The top of a servo housing closes over the gears, holds the output shaft's upper bearing and mounts the servo. Heights are from the servo's base, x from the middle of its length.

It meets the middle case, 36 × 15.4 mm, at z 16.8, and is located by that case's lip, 33.7 × 13.1 mm and cut back round the corner screws, which reaches 0.8 mm up inside it. Four 1.6 mm thread-forming screws come up at x ±16.2, y ±5.9, ending at z 22.7. The mounting plate's top is at z 20, its opening 36.5 × 16. Grommets need 4.4 mm holes at x ±21.5, y ±3.8, and enter from the ends.

On x −6.5 sit a 6 × 10 × 2.5 bearing from z 26.3, loaded 47 N sideways, and a 12.84 mm wheel. The wheel's lug, 2 mm wide and 6.2 mm long, spans z 22.55 to 25.45, points to −x at neutral, and must stop at 90° each way under 48 N. Gear pins of 1.2 mm end at x 2.7, z 28.2 (50 N sideways) and x 9.9, z 27.8; their gears end at z 26.05. Yearly need: 200,000.

Mounting loads and bearing loads meet here, so tabs and bearing seat are one ABS moulding. It parts under the tabs, with 0.5° of draft both ways.

The 12.84 mm wheel leaves room for 1.1 mm walls inside 15.4 mm. The tabs are 2 mm thick; each hole opens to the end by a 2.6 mm slot, through which a grommet is pushed.

The bearing presses in from below on six crush ribs, which forgive moulding spread. Its housing is tied to both side walls. The shaft hole is 6.3 mm, so that the shaft touches only the bearing.

Both pins enter bosses at z 26.15, 0.1 mm over the gears, through 2 mm lead-ins that find them when the case closes blind. The long pin's 50 N puts about 25 MPa on its socket. Two shoulders, 1 mm past the shaft axis, meet the flank of the 2 mm lug at exactly 90°. The screws form their own thread in 1.35 mm pilots.

The part in CadQuery (millimetres):

```python
"""Top case."""

from math import radians, tan
import cadquery as cq

CASE_L, CASE_W, CASE_R = 36, 15.4, 0.8
WALL, RIB = 1.1, 1.1
DRAFT = 0.5
EDGE = 0.2  # radius of the moulded edges
COVE = 0.3  # radius of the inside corners
LEAD_IN = 0.3
PLAY = 0.05  # round lips and in seats that locate
END_PLAY = 0.1
UPPER_SEAM = 16.8
ROOM_L, ROOM_W = CASE_L - 2 * WALL, CASE_W - 2 * WALL
SHOULDER_Z, EAVE_Z, TOP_Z = 25.8, 28.6, 29.2
EAVE_FROM, EAVE_TO, EAVE_STEP_X, EAVE_STEP_Z, EAVE_R = -10, 9.6, 10.1, 27.7, 0.3
CROWN_L, CROWN_W, RAMP_ANGLE = 28, 13.8, 54
CROWN_R, SKIRT_R = 0.15, 1.4  # edges of the raised top, and corners under the tabs
BOSS_D, BOSS_H = 12.5, 0.7
FRAME_X, FRAME_L, FRAME_RIM = 7.1, 8.6, 0.7
TAB_SPAN, TAB_Z, TAB_T, TAB_R = 49.2, 20, 2, 0.7
MOUNT_X, MOUNT_Y, MOUNT_D, MOUNT_SLOT, SLOT_R = 43, 7.6, 4.4, 2.6, 0.3  # hole pattern of 25 g servos, for rubber grommets
SCREW_X, SCREW_Y = 32.4, 11.8
SCREW_PITCH = 0.5
SCREW_PILOT = 1.35
SCREW_PASSAGE = 1.75
PILOT_END = 23.6
POST, POST_R = 3.7, 1.8  # corner posts, measured from the outside
LAST_CENTRES, CENTRES = 9.2, 7.2  # the output mesh, and the three before it
OUTPUT_X = -6.5
MIDDLE_X = OUTPUT_X + LAST_CENTRES
MOTOR_X = MIDDLE_X + CENTRES  # the short pin stands in line with the motor
DECK_Z, DECK_T, PAD_H = 14.6, 1, 0.2
DECK_TOP = DECK_Z + DECK_T
WHEEL_1_FACE, WHEEL_2_FACE, OUTPUT_FACE, WHEEL_3_FACE = 0.9, 1.5, 3.5, 3.1
THRUST_GAP = 0.05  # under each compound gear
WHEEL_GAP = 0.4
PAD_Z = DECK_TOP + PAD_H
GEAR_1_Z = PAD_Z + THRUST_GAP
GEAR_2_Z = GEAR_1_Z + WHEEL_1_FACE + WHEEL_GAP
OUTPUT_Z = GEAR_2_Z + WHEEL_2_FACE + WHEEL_GAP
WHEEL_3_Z = OUTPUT_Z + OUTPUT_FACE + WHEEL_GAP
GEAR_TOP = WHEEL_3_Z + WHEEL_3_FACE
PIN_BOSS_Z = GEAR_TOP + END_PLAY
PIN_D, LONG_PIN, SHORT_PIN, LONG_SEAT, SHORT_SEAT, PIN_BOSS_D = 1.2, 15, 9, 2.6, 2.2, 3
PIN_SOCKET_D, PIN_MOUTH_D, PIN_FLOAT = PIN_D + 0.01, 2, 0.2  # push fit in the top case, its lead-in, and the room over the pin
SPLINE_TOP = 33.7
LUG_W = 2
LUG_H = 2.9
STOP_T = 2.5
UPPER_BEARING = (6, 10, 2.5)
UPPER_BEARING_Z, RING_T, RING_RELIEF = 26.3, 0.6, 0.1
CRUSH_RIBS, CRUSH_RIB_D, BEARING_GRIP = 6, 0.6, 0.1  # the outer rings are pressed in on crush ribs, the inner ones slide on
SHAFT_HOLE_D = 6.3  # clears the journal, which runs in the ball bearing only
BRIDGE_TOP = 21
PINS = [(MIDDLE_X, PAD_Z, LONG_SEAT, LONG_PIN), (MOTOR_X, BRIDGE_TOP, SHORT_SEAT, SHORT_PIN)]  # place, mouth and depth of the seat, length
SLOPE = tan(radians(DRAFT))


def tapered(sketch, root, tip):
    """The sketch drawn out from height root to height tip, narrowing by the draft."""
    plane = cq.Plane((0, 0, root), (1, 0, 0), (0, 0, tip - root))
    return cq.Workplane(plane).placeSketch(sketch).extrude(abs(tip - root), taper=DRAFT)


def rod(x, y, d, z0, z1):
    """An upright cylinder between two heights."""
    return cq.Workplane("XY", origin=(x, y, z0)).circle(d / 2).extrude(z1 - z0)


def cone(x, y, d0, d1, z0, z1):
    """An upright cone, d0 across at height z0 and d1 across at height z1."""
    return cq.Workplane(obj=cq.Solid.makeCone(d0 / 2, d1 / 2, z1 - z0, cq.Vector(x, y, z0), cq.Vector(0, 0, 1)))


def rounded(length, width, corner):
    return cq.Sketch().rect(length, width).vertices().fillet(corner)


def room_prism():
    """The inside of the case, between its four corner posts."""
    room = tapered(cq.Sketch().rect(ROOM_L, ROOM_W), UPPER_SEAM, TOP_Z)
    growth = SLOPE * (TOP_Z - UPPER_SEAM)
    side = 2 * (POST + growth)
    post = tapered(rounded(side, side, POST_R + growth), TOP_Z, UPPER_SEAM)
    for sx in (-1, 1):
        for sy in (-1, 1):
            room = room.cut(post.translate((sx * CASE_L / 2, sy * CASE_W / 2, 0)))
    return room


def screw_places():
    return [(sx * SCREW_X / 2, sy * SCREW_Y / 2) for sx in (-1, 1) for sy in (-1, 1)]


def bearing_seat(x, bearing, z):
    """The room for an outer ring from height z up: crush ribs, a lead-in, and a relief over the inner ring."""
    _, outside, width = bearing
    ribs = (
        cq.Workplane("XY", origin=(x, 0, z))
        .polarArray((outside - BEARING_GRIP + CRUSH_RIB_D) / 2, 0, 360, CRUSH_RIBS)
        .circle(CRUSH_RIB_D / 2)
        .extrude(width)
    )
    return (
        rod(x, 0, outside + PLAY, z, z + width)
        .cut(ribs)
        .union(cone(x, 0, outside + 2 * EDGE, outside - 4 * PLAY, z, z + LEAD_IN))
        .union(rod(x, 0, outside - 2 * RING_T, z + width, z + width + RING_RELIEF))
    )


def eave_profile(drop):
    """The side wall with its sloping shoulders, lowered by drop."""
    return [(-CASE_L / 2, UPPER_SEAM), (CASE_L / 2, UPPER_SEAM), (CASE_L / 2, SHOULDER_Z - drop), (EAVE_STEP_X - drop / 2, EAVE_STEP_Z - drop),
            (EAVE_TO - drop / 2, EAVE_Z - drop), (EAVE_FROM, EAVE_Z - drop), (-CASE_L / 2, SHOULDER_Z - drop)]


def crown_profile(drop):
    """The raised top with a ramp at each end, less a wall of drop."""
    top, foot = CROWN_L / 2 - drop * tan(radians(RAMP_ANGLE / 2)), SHOULDER_Z - drop
    run = (TOP_Z - SHOULDER_Z) / tan(radians(RAMP_ANGLE))
    return [(-top - run, foot), (top + run, foot), (top, TOP_Z - drop), (-top, TOP_Z - drop)]


def gear_room():
    """What the core leaves free inside the top case."""
    room = (
        cq.Workplane("XZ")
        .polyline(crown_profile(WALL))
        .close()
        .extrude(CROWN_W / 2 - WALL, both=True)
        .edges("|Y and >Z")
        .fillet(2 * COVE)
        .faces("<Y or >Y")
        .edges("not <Z")
        .fillet(COVE)
    )
    eaves = cq.Workplane("XZ").polyline(eave_profile(WALL)).close().extrude(CASE_W / 2, both=True)
    room = room.union(eaves).intersect(room_prism())

    # Bearing housing, tied to both side walls, and the bosses of the two gear pins on a spine and a cross rib
    seat_r = UPPER_BEARING[1] / 2
    level = cq.Workplane("XY", origin=(0, 0, UPPER_BEARING_Z))
    height = TOP_Z - UPPER_BEARING_Z
    housing = (
        rod(OUTPUT_X, 0, 2 * (seat_r + WALL), UPPER_BEARING_Z, TOP_Z)
        .union(level.center(OUTPUT_X, 0).rect(2 * seat_r - 2, CASE_W).extrude(height))
        .union(level.center((OUTPUT_X + MOTOR_X) / 2, 0).rect(MOTOR_X - OUTPUT_X, RIB).extrude(height))
        .union(level.center(MIDDLE_X, 0).rect(RIB, CASE_W).extrude(height))
    )
    room = room.cut(housing)
    for x in (MIDDLE_X, MOTOR_X):
        room = room.cut(rod(x, 0, PIN_BOSS_D, PIN_BOSS_Z, TOP_Z))

    # End stops of the output lug
    stop_plane = level.center(OUTPUT_X + LUG_W / 2 + STOP_T / 2, 0)
    stops = stop_plane.rect(STOP_T, CASE_W).extrude(-LUG_H).cut(
        stop_plane.rect(2 * STOP_T, 2 * seat_r + LEAD_IN).extrude(-LUG_H)
    )
    return room.cut(stops)


def mounting_tabs():
    """Both tabs, with four holes that are open toward the ends."""
    tip = TAB_Z + TAB_T
    slot_in, slot_out = (MOUNT_Y - MOUNT_SLOT) / 2, (MOUNT_Y + MOUNT_SLOT) / 2

    # Strips between and outside the slots, joined by a web that ends in the holes
    middle = tapered(rounded(TAB_SPAN, 2 * slot_in, SLOT_R), TAB_Z, tip)
    side_sketch = (
        cq.Sketch()
        .push([(0, (slot_out + CASE_W / 2) / 2)])
        .rect(TAB_SPAN, CASE_W / 2 - slot_out)
        .reset()
        .vertices(">Y")
        .fillet(TAB_R)
        .reset()
        .vertices("<Y")
        .fillet(SLOT_R)
    )
    side = tapered(side_sketch, TAB_Z, tip)
    web = cq.Workplane("XY", origin=(0, 0, TAB_Z)).rect(MOUNT_X, MOUNT_Y + MOUNT_D).extrude(TAB_T)
    tabs = web.union(middle).union(side).union(side.mirror("XZ"))

    for y in (-MOUNT_Y / 2, MOUNT_Y / 2):
        hole = cone(MOUNT_X / 2, y, MOUNT_D, MOUNT_D + 2 * SLOPE * TAB_T, TAB_Z, tip)
        tabs = tabs.cut(hole).cut(hole.mirror("YZ"))
    return tabs.faces(">Z").edges().fillet(EDGE)


def raised_top():
    """The crown with its two ramps, and the frame round the top label."""
    crown = (
        cq.Workplane("XZ")
        .polyline(crown_profile(0))
        .close()
        .extrude(CROWN_W / 2, both=True)
        .edges("not <Z")
        .fillet(CROWN_R)
    )
    frame = (
        cq.Workplane("XY", origin=(FRAME_X, 0, TOP_Z + BOSS_H))
        .rect(FRAME_L, CROWN_W)
        .rect(FRAME_L - 2 * FRAME_RIM, CROWN_W - 2 * FRAME_RIM)
        .extrude(EAVE_Z - TOP_Z - BOSS_H)
    )
    return crown.union(frame).faces(">Z").edges().fillet(CROWN_R)


def on_eaves(edge):
    """Whether an edge lies between the shoulders and the walls."""
    c = edge.Center()
    return c.z > SHOULDER_Z - 0.1 and (abs(c.y) > 1 or abs(c.x) > EAVE_STEP_X + 1)


# Walls, drafted both ways from the underside of the tabs, with sloping shoulders
case = (
    tapered(rounded(CASE_L, CASE_W, CASE_R), TAB_Z, TOP_Z)
    .union(tapered(rounded(CASE_L, CASE_W, SKIRT_R), TAB_Z, UPPER_SEAM))
    .intersect(cq.Workplane("XZ").polyline(eave_profile(0)).close().extrude(CASE_W, both=True))
)
case = case.edges().filter(on_eaves).fillet(EAVE_R)

# Round boss, raised top and tabs
boss = rod(OUTPUT_X, 0, BOSS_D, EAVE_Z, TOP_Z + BOSS_H).faces(">Z").edges().fillet(EDGE)
case = case.union(boss).union(raised_top()).union(mounting_tabs())

# Inside: gear room, bearing seat, pin sockets and screw pilots
case = (
    case.cut(gear_room())
    .cut(bearing_seat(OUTPUT_X, UPPER_BEARING, UPPER_BEARING_Z))
    .cut(rod(OUTPUT_X, 0, SHAFT_HOLE_D, UPPER_BEARING_Z, SPLINE_TOP))
)
for x, mouth, depth, length in PINS:
    case = case.cut(rod(x, 0, PIN_SOCKET_D, PIN_BOSS_Z, mouth - depth + length + PIN_FLOAT))
    case = case.cut(cone(x, 0, PIN_MOUTH_D, PIN_SOCKET_D, PIN_BOSS_Z, PIN_BOSS_Z + LEAD_IN))
for x, y in screw_places():
    pilot_tip = SCREW_PILOT - 2 * SLOPE * (PILOT_END - UPPER_SEAM)
    case = case.cut(cone(x, y, SCREW_PILOT, pilot_tip, UPPER_SEAM, PILOT_END))
    case = case.cut(cone(x, y, SCREW_PASSAGE, SCREW_PILOT - 2 * PLAY, UPPER_SEAM, UPPER_SEAM + SCREW_PITCH))

result = case
```
